Eight blades make an axial fan that clears smoke: 60,000 m³/h at 2,600 rpm.
- Duct bore 800 mm; behind the fan a 270 mm pod fills the middle.
- The hub has eight flats, 130 mm from the axis, each 108 mm wide and 100 mm long. From a flat's centre, x runs with the air, and the blade moves toward −y.
- M10 threads at (−30, 26) and (30, −26). Dowels of 6 mm stand 8 mm proud at (−30, −26) and (30, 26); their distance varies a little from hub to hub.
- Blades must be replaceable singly, without losing their angle.
- Hot, sooty, wet air.
- 320 a year.

16.7 m³/s through the ring between pod and duct flows at about 37 m/s, while the tip moves at 108 m/s. The air therefore meets the tip at 19° and the root at 45°. I set the blade at 23° and 50°, some 4 to 6° steeper all along, so that it works on the air. It is 130 mm wide at the tip, and ends at a radius of 395 mm, 5 mm short of the duct.

Such a twisted shape is slow to mill, and 320 a year pay for a wax die. Investment-cast A356 in temper T6 is light and strong enough. The blade thins from about 13 to 7 mm, and its own pull of roughly 10 kN puts only some 10 MPa on the root, which has a 5 mm fillet.

The foot is 100 × 90 × 18 mm with a milled sole. One dowel sits in a reamed hole. The other sits in a slot 8 × 6.03 mm that points at the first, so it fixes the angle but not the distance.

A blade must rise 8 mm to leave its dowels, and its tip has only 5 mm of room, so the fan is drawn out of the duct before a blade is changed. The new blade must weigh the same as the opposite one to within 1 g: a casting of about 1 kg that is 1% off would put 10 g at a radius of about 210 mm, or 2,100 g mm, and the fan is balanced to 500 g mm. Equal weight alone doesn't hold that: if the new blade's centre of mass lies 1 mm further out, it adds 1,000 g mm. So the fan is balanced again before it goes back into the duct.

The model, in CadQuery:

```python
"""Fan blade. The origin lies on the fan's axis, 130 mm below the flat's centre; z runs outward along the blade."""

from math import atan2, cos, degrees, radians, tan
import cadquery as cq

SIDES = (-1, 1)  # upstream, downstream; x runs with the air
CLEAR = {3: 3.4, 4: 4.5, 5: 5.5, 6: 6.6, 8: 9, 10: 11, 12: 13.5, 16: 17.5}  # clearance holes by thread
FAN_R = 395
FAN_HUB = 260
FOOT = (100, 90, 18)
FOOT_SCREW = (30, 26)
ROOT_R = 5
PEG_D = 6
PEG_L = 16
PEG_SLOT, PEG_DEPTH, PEG_LEAD = (8, 6.03), PEG_L / 2 + 1, 0.4  # one dowel places a blade; the other clocks it, in a slot that points at the first
FOIL = [(136, 35, 50, 13), (220, 46, 38, 10), (310, 55, 29, 8), (400, 60, 23, 6)]  # radius, half width, angle, thickness

FOOT_SCREWS = [(side * FOOT_SCREW[0], -side * FOOT_SCREW[1]) for side in SIDES]
FOOT_PEGS = [(x, -y) for x, y in FOOT_SCREWS]
PEG_SLOT_ANGLE = degrees(atan2(FOOT_SCREW[1], FOOT_SCREW[0]))


def peg_hole():
    """A reamed hole below z = 0 for half a dowel, with the drill's point."""
    r = PEG_D / 2
    return (
        cq.Workplane("XZ")
        .polyline([(0, 0), (r + PEG_LEAD, 0), (r, -PEG_LEAD), (r, -PEG_DEPTH), (0, -PEG_DEPTH - r * tan(radians(31)))])
        .close()
        .revolve(360, (0, 0, 0), (0, 1, 0))
    )


def foil_section(r, half, angle, thick):
    """The blade at radius r: a cambered section with blunt edges that lie along the fan's axis."""
    rise, bulge = half * tan(radians(angle)), thick / cos(radians(angle))
    return (
        cq.Workplane("XY", origin=(0, 0, r))
        .moveTo(-rise - 1.5, -half)
        .threePointArc((-0.85 * bulge, 0), (rise - 1.5, half))
        .lineTo(rise + 1.5, half)
        .threePointArc((0.15 * bulge + 1, 0), (-rise + 1.5, -half))
        .close()
        .val()
    )


def fan_blade_casting():
    tip = cq.Workplane("YZ", origin=(-FOOT[0], 0, 0)).circle(FAN_R).extrude(2 * FOOT[0])
    foot = cq.Workplane("XY", origin=(0, 0, FAN_HUB / 2)).box(*FOOT, centered=(True, True, False))
    blade = (
        cq.Workplane(obj=cq.Solid.makeLoft([foil_section(*row) for row in FOIL]))
        .intersect(tip)
        .union(foot)
    )
    root = blade.faces("|Z").faces(">Z").val().innerWires()[0]
    return blade.newObject(root.Edges()).fillet(ROOT_R)


screw_holes = (
    cq.Workplane("XY", origin=(0, 0, FAN_HUB / 2 - 1))
    .pushPoints(FOOT_SCREWS)
    .circle(CLEAR[10] / 2)
    .extrude(FOOT[2] + 2)
)
peg = peg_hole().rotate((0, 0, 0), (1, 0, 0), 180).translate((*FOOT_PEGS[0], FAN_HUB / 2))
slot_x, slot_y = FOOT_PEGS[1]
slot = (
    cq.Workplane("XY", origin=(slot_x, slot_y, FAN_HUB / 2))
    .slot2D(*PEG_SLOT, PEG_SLOT_ANGLE)
    .extrude(PEG_DEPTH)
)

blade = fan_blade_casting().cut(screw_holes).cut(peg).cut(slot)
slot_mouth = cq.selectors.BoxSelector(
    (slot_x - PEG_SLOT[0], slot_y - PEG_SLOT[0], FAN_HUB / 2 - 0.1),
    (slot_x + PEG_SLOT[0], slot_y + PEG_SLOT[0], FAN_HUB / 2 + 0.1),
)
result = blade.edges(slot_mouth).chamfer(PEG_LEAD)
```
